- Keeps one motor lead away from a swivelling joint on a medical exercise machine.
- It sits on a fixed aluminium cylinder, 69.5 mm in diameter. Datum: the cylinder's axis, and the height of an M4 threaded hole in its side. The hole points to the axis, 30° clockwise from the x direction seen from above.
- The lead is 4.6 mm thick, soft, and passes along y, 58 mm out in x, at the hole's height, about 11 mm to the hole's side of the x axis.
- A turning part of the same diameter starts 19 mm above the hole.
- When the machine is changed to the other arm, a nurse lifts the lead out upward, without tools, and later puts it back.
- Load: the lead's own pull, a few newtons. Wiped with disinfectant.
- Needed: 200 a year.

The lead must come out by hand but not by itself, so the holder is a hook with a snap mouth at the top. The eye is 5 mm, loose on the 4.6 mm lead. The mouth is 4 mm, so the soft jacket squeezes through, and it flares to about 5 mm to guide the lead back in.

The foot is hollowed to the cylinder's 69.5 mm, which stops it from turning on its single screw. The screw sits in a 12 mm boss, 3 mm thick under the head, with an 8 mm way for head and key. Because the hole points 30° aside while the lead runs along y, a 6 mm thick arm leaves the boss at an angle and ends beyond the eye.

That mix of a curved foot, a skewed boss and a hook would take several set-ups to mill, and 200 a year does not pay for a mould. It is printed in PA12 and dyed black.

The model, in CadQuery:

```python
"""Lead holder. A hook that is open at the top: the motor lead is lifted out of it when the machine is changed to the other arm."""

import math
import cadquery as cq

SWIVEL_D = 69.5
HOLDER_ANGLE = -30
HOLDER_REACH = 58
HOLDER_MOUTH, HOLDER_FLARE = 4, 0.6  # the lead snaps in from above
LEAD_D = 4.6


def polar(r, angle):
    return r * math.cos(math.radians(angle)), r * math.sin(math.radians(angle))


SWIVEL_R = SWIVEL_D / 2
HOLDER_SCREW_SEAT = SWIVEL_R + 3

side = polar(SWIVEL_R, HOLDER_ANGLE)[1] + 9
mouth = [(HOLDER_MOUTH / 2, 0), (HOLDER_MOUTH / 2, LEAD_D / 2), (HOLDER_MOUTH / 2 + HOLDER_FLARE, LEAD_D)]

seat = cq.Plane(
    origin=(*polar(HOLDER_SCREW_SEAT, HOLDER_ANGLE), 0),
    xDir=(0, 0, 1),
    normal=(*polar(1, HOLDER_ANGLE), 0),
)
boss = cq.Workplane(seat).circle(12 / 2).extrude(-(HOLDER_SCREW_SEAT - (SWIVEL_R - 2)))

arm = (
    cq.Workplane("XZ", origin=(0, side, 0))
    .polyline([
        (SWIVEL_R - 4, -6),
        (SWIVEL_R + 8, -4.5),
        (HOLDER_REACH + 4.5, -4.5),
        (HOLDER_REACH + 4.5, 4.5),
        (SWIVEL_R + 8, 4.5),
        (SWIVEL_R - 4, 6),
    ])
    .close()
    .extrude(6)
)
arm = arm.edges("|Y").filter(lambda e: abs(e.Center().x - (SWIVEL_R + 8)) < 0.1).fillet(6)
arm = arm.edges("|Y and >X").fillet(4)

swivel = cq.Workplane("XY").circle(SWIVEL_R).extrude(10, both=True)
screw_hole = cq.Workplane(seat).circle(4.5 / 2).extrude(-6)
screw_head = cq.Workplane(seat).circle(8 / 2).extrude(20)
lead_hole = (
    cq.Workplane("XZ", origin=(HOLDER_REACH, side, 0))
    .circle((LEAD_D + 0.4) / 2)
    .extrude(6)
)
lead_mouth = (
    cq.Workplane("XZ", origin=(HOLDER_REACH, side, 0))
    .polyline(mouth + [(-x, z) for x, z in mouth[::-1]])
    .close()
    .extrude(6)
)

result = (
    boss.union(arm)
    .cut(swivel)
    .cut(screw_hole)
    .cut(screw_head)
    .cut(lead_hole)
    .cut(lead_mouth)
)
```
